Put a foot on the end of a steel strut that holds up the back of an outdoor lounger. The strut is a round tube, 25.4 mm outside and 22.4 mm inside, cut square. It stands on paving, 9.6° off vertical, and carries up to 700 N.

The foot mustn't slip on wet stone, scratch it, or drop off when the strut is swung up and stowed. It may lengthen the strut by 5 mm and no more, since the strut swings past the floor with little room, and it mustn't be wider than the tube. It goes on by hand, without glue. 10,000 a year.

EPDM rubber grips wet paving and stands sun and rain. The foot is a plug with a head: the head is 25.4 mm across and 5 mm thick, which uses all the length allowed.

The head rests on the tube's cut end. Spread evenly, the load would put 700 / 113 mm² = 6.2 MPa under the tube's rim. Tilted by 9.6°, it lands on one edge first. A 2.5 mm radius there spreads the contact and keeps the edge from tearing.

It doesn't save the rubber under the rim. The rim's far side hangs 25.4 × sin 9.6° = 4.2 mm higher, so only about half the rim carries the load, at some 12.4 MPa. That is about the strength of the rubber itself: the 1.5 mm wide steel edge would cut through a head of bare rubber, then slip on wet stone and scratch it. So the head has a stainless steel disc, 25 mm across and 1.5 mm thick, bonded in flush with the side that meets the tube. A whole disc would part the head from the shank and leave only the bond to hold them together, so it has six 4 mm holes on a 17 mm circle, through which the rubber runs from one to the other. Half of the remaining 491 - 75 = 416 mm² then carries the load at 3.4 MPa, on the 3.5 mm of rubber left under it. That needs a test, with the disc in.

The shank is 20 mm long and 23 mm across, 0.6 mm over the tube's bore, so it holds by its own squeeze. Its last 3 mm taper by 1 mm a side to start it by hand. A hollow core lets it give on the way in, and keeps the rubber 3.5 to 5.5 mm thick so that it cures evenly in compression moulding. The core runs right up to the disc: stopped 1 mm short, it would leave a thin skin between them.

The rubber in CadQuery (millimetres), with the disc's room cut out of it:

```python
"""Bumper, drawn upside down: the tube's cut end is at z = 0, and the side that meets the floor is on top."""

import cadquery as cq

SMALL, SMALL_WALL = 25.4, 1.5  # the strut's tube: outside diameter and wall
FIN_GRIP = 0.3
BUMPER_H, BUMPER_L = 5, 20
DISC_D, DISC_T = 25, 1.5  # stainless steel, bonded in under the tube's rim
DISC_HOLES, DISC_HOLE_D, DISC_CIRCLE_D = 6, 4, 17  # the rubber runs through them from head to shank

shank = SMALL / 2 - SMALL_WALL + FIN_GRIP
disc = cq.Workplane("XY").circle(DISC_D / 2).polarArray(DISC_CIRCLE_D / 2, 0, 360, DISC_HOLES).circle(DISC_HOLE_D / 2).extrude(DISC_T)
rubber = (
    cq.Workplane("XZ")
    .polyline([(0, BUMPER_H), (SMALL / 2, BUMPER_H), (SMALL / 2, 0), (shank, 0), (shank, 3 - BUMPER_L), (shank - 1, -BUMPER_L),
               (shank - BUMPER_H, -BUMPER_L), (shank - BUMPER_H - 0.5, 0), (0, 0)])
    .close()
    .revolve(360, (0, 0, 0), (0, 1, 0))
    .faces(">Z")
    .edges("%CIRCLE")
    .fillet(BUMPER_H / 2)
)
result = rubber.cut(disc)  # the disc is a piece of its own, laid in the mould
```
